- Guides the upright stem of a height-adjustable skid on a mower deck, one on each side of the machine.
- Datum: the stem's axis at the deck's top face.
- Stem: 24 mm steel bar, moved by hand over 68 mm. A knob on it lands on the guide 52 mm above the deck.
- An index plunger locks it, always from the inboard side, 26 mm up: M16 × 1.5, 26 mm of thread, 8 mm pin with 8 mm travel.
- A dog-point M8 screw, always from ahead and 40 mm up, runs in the stem's keyway.
- The deck is 2 mm steel on a 6 mm gusset, open from below. A bumper tube stands 51 mm outboard.
- Load: 500 N rearward on the skid, up to 176 mm below the deck's top.
- Grit and wet grass.
- 400 a year for both sides together.

The skid's push makes a moment of 500 × 176 = 88 N·m at the deck, so the stem needs a long bore. The knob sets the height at 52 mm, and over that length the pressure peaks at about 10 MPa. Aluminium takes this, so I mill the block from 6061 flat bar and powder coat it. The bore is 24.2 mm, so the stem slides by hand. Powder 0.06 to 0.1 mm thick on its wall would take up 0.12 to 0.2 mm of that 0.2 mm play, so the bore and all threads are plugged before coating.

The block is 46 mm long. It reaches 39 mm inboard, which gives the plunger 26.9 mm of thread, and only 20 mm outboard, clear of the bumper.

Turned round for the other side, the block would have its guide screw at the wrong end. I tap that M8 hole through both ends, so a single shape serves left and right.

Two M8 screws come up from below, 28 mm apart, where they don't obstruct the plunger. The moment pulls on one with about 2.2 kN. Their threads are 17 mm deep and end just below the plunger's bore.

The part in CadQuery (millimetres):

```python
"""Skid guide. Stands on the deck with y outward; the plunger comes in from the inner side, and the guide screw from whichever end lies ahead."""

import math
import cadquery as cq

PITCH = {3: 0.5, 4: 0.7, 5: 0.8, 6: 1, 8: 1.25, 10: 1.5, 12: 1.75, 16: 2}
DECK_TOP = 112
GUIDE_L = 46
GUIDE_IN = 39
GUIDE_OUT = 20
GUIDE_H = 52
STEM_D = 24
PLUNGER_Z = 138
GUIDE_SCREW_Z = 152


def tap_drill(d):
    return round(d - PITCH[d] + 0.01, 1)


def tapped(points, d, depth):
    """Blind threads that go up from the base, each with its pilot hole three pitches deeper, and the drill's point."""
    r, deep = tap_drill(d) / 2, depth + 3 * PITCH[d]
    outline = [(0, 0), (d / 2, 0), (d / 2, depth), (r, depth), (r, deep), (0, deep + r * math.tan(math.radians(31)))]
    hole = cq.Workplane("XZ").polyline(outline).close().revolve(360, (0, 0, 0), (0, 1, 0)).val()
    return cq.Workplane("XY").pushPoints(points).eachpoint(lambda loc: hole.moved(loc))


GUIDE_SCREWS = ((-14, -24), (14, -24))  # from the stem, with y outward
GUIDE_R, GUIDE_BORE, GUIDE_THREAD = 8, STEM_D + 0.2, 17

guide = (
    cq.Workplane("XY")
    .center(0, (GUIDE_OUT - GUIDE_IN) / 2)
    .rect(GUIDE_L, GUIDE_IN + GUIDE_OUT)
    .extrude(GUIDE_H)
    .edges("|Z")
    .fillet(GUIDE_R)
)
bore = cq.Workplane("XY").circle(GUIDE_BORE / 2).extrude(GUIDE_H)
plunger = cq.Workplane("XZ").center(0, PLUNGER_Z - DECK_TOP).circle(16 / 2).extrude(GUIDE_IN)
guide_screw = cq.Workplane("YZ").center(0, GUIDE_SCREW_Z - DECK_TOP).circle(8 / 2).extrude(GUIDE_L, both=True)

guide = guide.cut(bore).cut(plunger).cut(guide_screw).cut(tapped(GUIDE_SCREWS, 8, GUIDE_THREAD))

result = guide
```
